Both legs of a toy robot hang from this block, which the front and rear torso shells clamp between them. From the 4 mm hip shaft's axis at the robot's middle, a 3 mm shaft runs parallel 12 mm ahead; the torso's side walls, 18.1 mm out, are notched from 6.6 mm below to 5.6 mm above and from 15.6 mm ahead to 4.3 mm behind; just ahead of the notches these walls' inner faces are about 16.1 mm out; the legs' inner faces turn 18.6 mm out on either side. On each side a pair of 0.9 mm leads comes in 5 mm ahead and 5 mm below, and its 5 × 4 mm plug must pass up into the torso; a sideways push of 20 N on a foot, 87 mm below the hip shaft, is the worst load, and 200,000 blocks are needed a year.

The side push puts 20 × 87 = 1,740 N·mm into the hip shaft. With seats about 34 mm apart, each carries 51 N. ABS can take that: over a 4 mm shaft and 2.9 mm of seat it is about 4.4 MPa.

So the block is a moulded ABS box, 36.4 × 19.7 × 12 mm, that fills the torso's notches with 0.1 mm to spare. Two lugs, 1.6 mm proud of its front, stand about 0.3 mm inside the torso's side walls and keep it from sliding out sideways. The end walls are 2.6 mm thick because they hold the shafts; the long walls are 1.8 mm and the top 1.4 mm. Low collars round the seats stand 0.25 mm proud and leave 0.15 mm to each leg, so a leg rubs on a small ring and not on the whole wall.

The box is open below and has a 20 × 9 mm window in its top, through which the plugs go up. A notch, 2.8 mm wide, in the lower edge of each end wall takes the leads between the shafts. The shaft seats lie across the mould's pull, so a slide at each end forms them.

The part in OpenSCAD (millimetres):

```openscad
// Pelvis block. A box, open below, whose end walls carry the hip shaft and the link shaft. The motors' plugs go up through its window,
// and their leads lie in two shallow notches, which the torso closes. Its origin is at the robot's middle on the link shaft's axis,
// 12 ahead of the hip shaft's; Y points to the rear and Z up.

$fn = 96;
eps = 0.01;

UP = 1;
DOWN = -1;

WALL = 1.4;
DRAFT = 1;
PIN_DRAFT = 0.6;
PLAY = 0.1;
HIP_Z = 95;
HIP_Y = 12;
LINK_Y = 0;
HIP_SHAFT = 4;
LINK_SHAFT = 3;
SHAFT_CHAMFER = 0.3;
BLOCK_HALF = 18.2;
BLOCK_Y = [-3.5, 16.2];
BLOCK_Z = [88.5, 100.5];
BLOCK_COLLAR = 0.25;
BLOCK_WINDOW = [-10, 10, 1, 10];  // x0, x1, y0, y1
BLOCK_END = 2.6;
BLOCK_SIDE = 1.8;
BLOCK_CORNER = 2;
WIRE_WAY = 3.4;
WIRE_AT = [7, 90];
WIRE = 0.9;

BLOCK_SHAFTS = [[HIP_Y, HIP_SHAFT], [LINK_Y, LINK_SHAFT]];
low = BLOCK_Z[0] - HIP_Z;
high = BLOCK_Z[1] - HIP_Z;
plan = [-BLOCK_HALF, BLOCK_HALF, BLOCK_Y[0], BLOCK_Y[1]];

function slope(angle) = tan(angle);

function around(at, wide, high) =
    [at[0] - wide / 2, at[0] + wide / 2, at[1] - high / 2, at[1] + high / 2];

// An oblong [x0, x1, y0, y1], true at the seam, drawn along the pull; it narrows by the draft, or widens if that is negative.
module prism(oblong, side, low, high, draft = DRAFT) {
    size = [oblong[1] - oblong[0], oblong[3] - oblong[2]];
    under = size - 2 * slope(draft) * low * [1, 1];
    over = size - 2 * slope(draft) * high * [1, 1];
    translate([(oblong[0] + oblong[1]) / 2, (oblong[2] + oblong[3]) / 2, 0])
        mirror([0, 0, side == DOWN ? 1 : 0])
            translate([0, 0, low])
                linear_extrude(height = high - low, slices = 1,
                               scale = [over[0] / under[0], over[1] / under[1]])
                    square(under, center = true);
}

// Shapes and their mirror images across the robot's middle.
module twins() {
    children();
    mirror([1, 0, 0]) children();
}

module shaft_collar(y, d) {
    translate([BLOCK_HALF - 1, y, 0])
        rotate([0, 90, 0])
            cylinder(h = 1 + BLOCK_COLLAR, d = d + 2 * WALL);
}

module shaft_seat(y, d) {
    r = (d + PLAY) / 2;
    end = BLOCK_HALF - BLOCK_END - BLOCK_CORNER;
    mouth = BLOCK_HALF + BLOCK_COLLAR;
    translate([0, y, 0])
        rotate([0, 90, 0])
            rotate_extrude()
                polygon([
                    [0, end], [r, end], [r, mouth - SHAFT_CHAMFER],
                    [r + SHAFT_CHAMFER, mouth], [r + SHAFT_CHAMFER, mouth + eps],
                    [0, mouth + eps]
                ]);
}

module wire_notch() {
    prism(around([BLOCK_HALF - 1, WIRE_AT[0]], 6, WIRE_WAY - 0.6), DOWN,
          HIP_Z - WIRE_AT[1] - WIRE, HIP_Z - BLOCK_Z[0] + 1, draft = -DRAFT);
}

// The room inside, open below; its rounded corners narrow upward with the draft.
module cavity() {
    x = BLOCK_HALF - BLOCK_END - BLOCK_CORNER;
    inset = BLOCK_SIDE + BLOCK_CORNER;
    tall = high - WALL - low;
    hull()
        for (px = [-x, x], py = [BLOCK_Y[0] + inset, BLOCK_Y[1] - inset])
            translate([px, py, low - eps])
                cylinder(h = tall + eps,
                         r1 = BLOCK_CORNER + eps * slope(PIN_DRAFT),
                         r2 = BLOCK_CORNER - tall * slope(PIN_DRAFT));
}

difference() {
    union() {
        prism(plan, UP, 0, high, draft = PIN_DRAFT);
        prism(plan, DOWN, 0, -low, draft = PIN_DRAFT);
        twins() {
            for (side = [UP, DOWN])
                prism([BLOCK_HALF - 4, BLOCK_HALF - 2.4, BLOCK_Y[0] - 1.6, BLOCK_Y[0] + 1], side, 0, 4);
            for (shaft = BLOCK_SHAFTS)
                shaft_collar(shaft[0], shaft[1]);
        }
    }
    cavity();
    prism(BLOCK_WINDOW, UP, 0, high + 1, draft = -PIN_DRAFT);
    twins() {
        wire_notch();
        for (shaft = BLOCK_SHAFTS)
            shaft_seat(shaft[0], shaft[1]);
    }
}
```
